The first of two air stages that release a spindle's tool needs its barrel. Measure rearward from its front face. An 85 mm piston, 14 mm thick plus a 6 mm hub of 32 mm, rests with its front at 10 mm and moves 10 mm forward at 6 bar. Its 20 mm rod continues into the second stage, whose mouth is 86 mm and must be centred. The barrel slides 1 mm in a 108 mm housing bore, where a hole delivers air 17 mm back, at another angle than any free spot between the bolts. Six M6 bolts pass through on a 95 mm circle, and both stages breathe through a passage at 47.5 mm radius. Seals are O-rings 104 × 2 outside and 19.5 × 2 on the rod. 1,500 a year.

Air has to get from a fixed housing into a barrel that moves, and stay there. The barrel is turned from 6061-T6 and hard-anodised against the piston seal's wear.

The outside is 107.85 mm. O-rings at 7 and 33 mm enclose a shallow channel from 12 to 29.5 mm, which leads the air round to a 4 mm port between two bolts, at any point of the float. The outer grooves squeeze the 2 mm cord by 15%.

The 85 mm bore is 30 mm deep: 10 for the stroke, 20 for the piston. The port opens at 27 mm, behind the piston's disc, where its hub keeps a space free. A cone at the mouth leads the piston seal in.

The floor holds the rod seal and carries an 85.9 mm spigot, 2 mm long, that centres the next stage. Between bore and channel the bolt holes leave 1.8 mm on each side; with 6 bar in the channel and none in the bore, the hoop stress is 0.6 × 52.5 / 3.6 = 9 MPa.

The model, in CadQuery:

```python
"""Front barrel."""

from math import cos, radians, sin
import cadquery as cq

EDGE = 0.5
CYLINDER_D = 108
STROKE = 7.5
RUNNING_GAP = 1.5
BOLT_PCD = 95
FLOAT = 1
BORE = 85
PISTON_STROKE = RUNNING_GAP + FLOAT + STROKE
PISTON_L = 20
ROD_D = 20
BARREL_L = 37
BARREL_SEALS = (7, 33)


def polar(r, angle, z=0):
    return r * cos(radians(angle)), r * sin(radians(angle)), z


ROOM_L, VENT = PISTON_STROKE + PISTON_L, (0, BOLT_PCD / 2)

# outside
barrel = (
    cq.Workplane("XY")
    .circle((CYLINDER_D - 0.15) / 2)
    .extrude(BARREL_L)
    .edges("%CIRCLE")
    .chamfer(EDGE)
    .faces(">Z")
    .workplane()
    .circle((BORE + 0.9) / 2)
    .extrude(2)
)

# inside
room = (
    cq.Workplane("XZ")
    .polyline([(0, 0), ((BORE + 1) / 2, 0), (BORE / 2, 1.5), (BORE / 2, ROOM_L), (0, ROOM_L)])
    .close()
    .revolve(360, (0, 0, 0), (0, 1, 0))
)
rod_hole = cq.Workplane("XY").circle((ROD_D + 0.3) / 2).extrude(BARREL_L + 3)
barrel = barrel.cut(room).cut(rod_hole).faces(">Z").edges().chamfer(EDGE)

grooves = [
    *((CYLINDER_D - 3.4, z - 1.35, z + 1.35) for z in BARREL_SEALS),
    (CYLINDER_D - 3, 12, 29.5),  # air comes round between the seals
]
for d, start, end in grooves:
    barrel = barrel.cut(
        cq.Workplane("XY", origin=(0, 0, start)).circle(CYLINDER_D / 2 + 1).circle(d / 2).extrude(end - start)
    )

rod_seal = cq.Workplane("XY", origin=(0, 0, ROOM_L + 3.65)).circle((ROD_D + 3.2) / 2).extrude(2.7)

# holes
bolts = cq.Workplane("XY").polarArray(BOLT_PCD / 2, 0, 360, 6).circle(6.4 / 2).extrude(BARREL_L)
vent = cq.Workplane("XY").center(*VENT).circle(4.2 / 2).extrude(BARREL_L)
air_port = (
    cq.Workplane(cq.Plane(origin=polar(CYLINDER_D / 2, 30, ROOM_L - 3), xDir=(0, 0, 1), normal=polar(-1, 30)))
    .circle(4 / 2)
    .extrude(12)
)

result = barrel.cut(rod_seal).cut(bolts).cut(vent).cut(air_port)
```
